- Takes the charging drive's torque from a chain and pulls round the camshaft that stretches a breaker's closing springs. When the springs discharge, the camshaft must be able to run ahead without moving the chain. It turns clockwise, seen from the right, and a backstop keeps it from swinging back.
- Chain: 08B-1, 12.7 mm pitch, from a 10-tooth sprocket; ratio 2.8. Datum: the chain's middle plane.
- Bearing: a bush, 25 mm inside, 28 outside and 20 long, turning freely on the camshaft. Faces fixed to that shaft stand 10.5 mm to the left and 10 mm to the right.
- Hook: 5 mm thick, from 4.2 to 9.2 mm to the right, sprung inward. It pivots on the camshaft's drive wheel at 32 mm radius. Its nose reaches in to 18 mm radius, 51° ahead of the pivot, and is to be pulled there.
- As the hook flies out, its heel needs a round stop of 22 mm radius.
- Peak torque 37 N m; 10,000 charges, greased, indoors.
- Make 3,000 a year.

Sprocket and ratchet are one piece of C45, so no key or rivet carries the torque between them. It is turned from a slice of bar, the teeth and the notch are milled, and both are then hardened by induction.

- 28 teeth give the ratio. They are 7.2 mm wide and taper toward the tip to lead the chain on.
- The 44 mm hub has one notch, cut to a flat 18 mm from the axis. Its radial face pushes the hook's nose. The flat runs out to the hub's surface the other way, so a camshaft that runs ahead simply lifts the hook out, and no blow reaches the chain.
- Above the root radius the hook bears on about 1.75 × 5 mm. With 37 N m / 21 mm = 1.76 kN, that is 200 MPa, hence the hardening.
- The rest of the hub's surface is the stop for the heel.
- The hub is 20 mm long, like its bush, with 0.5 mm of end play. Chain and hook together load the bush with at most (650 + 1,760) / (25 × 20) = 5 MPa.

The model, in build123d:

```python
"""Chain wheel. Runs on the camshaft on a bush, and pulls the drive hook by a single tooth on its hub.

In a closing the hook runs ahead of that tooth and stays there, held by the camshaft's backstop, so no blow reaches the chain. z = 0 is the chain's middle plane, and z runs to the right."""

import math
from build123d import *

PLAY = 0.5  # sideways, between plates that pass each other
CAM = (70, 271)
RACE_L = (12.5, 20.5)
WHEEL_BUSH_L = RACE_L[1] - PLAY
DRIVE = (44, 132)
CHAIN_X = 133
CHAIN_PITCH, CHAIN_LINKS, CHAIN_ROLLER = 12.7, 42, 8.51  # ISO 606 08B-1
TEETH = (28, 10)
TOOTH_W, TOOTH_H = 7.2, 3  # its height over the pitch circle
WHEEL_X = 143
HOOK_AT = 264
TOP = (0, 0, 1)
O = (0, 0)


def polar(p, r, angle):
    return (p[0] + r * math.cos(math.radians(angle)), p[1] + r * math.sin(math.radians(angle)))


def heading(p, q):
    return math.degrees(math.atan2(q[1] - p[1], q[0] - p[0])) % 360


CHAIN_AT = heading(CAM, DRIVE)


def outline(corners):
    """A polygon; a third number rounds that corner."""
    with BuildSketch() as sketch:
        Polygon(*[c[:2] for c in corners], align=None)
        for c in corners:
            if len(c) > 2:
                fillet(sketch.vertices().sort_by_distance((c[0], c[1], 0))[0], c[2])
    return sketch.sketch


def half_section(corners):
    """An outline of (radius, z) to revolve."""
    return Plane.XZ * outline(corners)


ROOT_R = 0.5
WHEEL_SEAT = 28
SPROCKET_X = (WHEEL_X - PLAY / 2 - WHEEL_BUSH_L, WHEEL_X - PLAY / 2)


def pitch_radius(teeth):
    return CHAIN_PITCH / 2 / math.sin(math.pi / teeth)


def chain_pins():
    """Round the large sprocket at the origin and the small one on the x axis."""
    large, small = map(pitch_radius, TEETH)
    span = math.dist(CAM, DRIVE)
    lean = math.degrees(math.asin((large - small) / span))
    wrap = TEETH[1] * (0.5 - lean / 180)
    run = (CHAIN_LINKS - wrap - TEETH[0] * (0.5 + lean / 180)) / 2
    step = span * math.cos(math.radians(lean)) / run
    pins = []
    for k in range(CHAIN_LINKS):
        if k < run:
            pins.append(polar(polar(O, large, 90 - lean), k * step, -lean))
        elif k < run + wrap:
            pins.append(polar((span, 0), small, 90 - lean - (k - run) * 360 / TEETH[1]))
        elif k < 2 * run + wrap:
            pins.append(polar(polar((span, 0), small, lean - 90), (k - run - wrap) * step, 180 + lean))
        else:
            pins.append(polar(O, large, lean - 90 - (k - 2 * run - wrap) * 360 / TEETH[0]))
    return pins


RATCHET_R, RATCHET_ROOT = 22, 18
RATCHET_LEAD = 51  # from the hook's pin to the tooth that pulls it


def tooth_gap(teeth):
    """It lies on the x axis."""
    r, seat, flank = pitch_radius(teeth), CHAIN_ROLLER / 2 + 0.08, 22 + 150 / teeth
    roots = [polar((r, 0), seat, s * (90 + flank)) for s in (1, -1)]
    with BuildSketch() as gap:
        with BuildLine():
            ThreePointArc(roots[0], (r - seat, 0), roots[1])
            Polyline(roots[1], polar(roots[1], 7, -flank), (r + 8, 0), polar(roots[0], 7, flank), roots[0])
        make_face()
    return gap.sketch


def sprocket_section(teeth, bore, hub, z):
    """The blank; its rim tapers to lead the chain on."""
    tip, half = pitch_radius(teeth) + TOOTH_H, TOOTH_W / 2
    low, high = [[(bore / 2, end - s * 0.6), (bore / 2 + 0.6, end), (hub / 2 - 0.6, end), (hub / 2, end - s * 0.6), (hub / 2, s * half, ROOT_R), (tip - 5, s * half), (tip, s * (half - 1.2))] for s, end in zip((-1, 1), z)]
    return half_section(low + high[::-1])


def cut_teeth(teeth, first):
    for k in range(teeth):
        extrude(Rot(0, 0, first + 360 * k / teeth) * tooth_gap(teeth), TOOTH_W, both=True, mode=Mode.SUBTRACT)


def first_gaps():
    """Where a roller lies on the chain wheel and on the drive sprocket."""
    return CHAIN_AT + heading(O, chain_pins()[0]), CHAIN_AT + heading((math.dist(CAM, DRIVE), 0), max(chain_pins()))


def chain_wheel_section():
    return sprocket_section(TEETH[0], WHEEL_SEAT, 2 * RATCHET_R, [x - CHAIN_X for x in SPROCKET_X])


def ratchet_notch():
    return outline([(RATCHET_ROOT, 0, 2.1), (RATCHET_ROOT, -15), (RATCHET_R + 2, -15), (RATCHET_R + 2, 0)])


with BuildPart() as wheel:
    revolve(chain_wheel_section(), Axis.Z)
    cut_teeth(TEETH[0], first_gaps()[0])
    extrude(Pos(0, 0, TOOTH_W / 2) * Rot(0, 0, HOOK_AT - RATCHET_LEAD) * ratchet_notch(), 20, dir=TOP, mode=Mode.SUBTRACT)

result = wheel.part
```
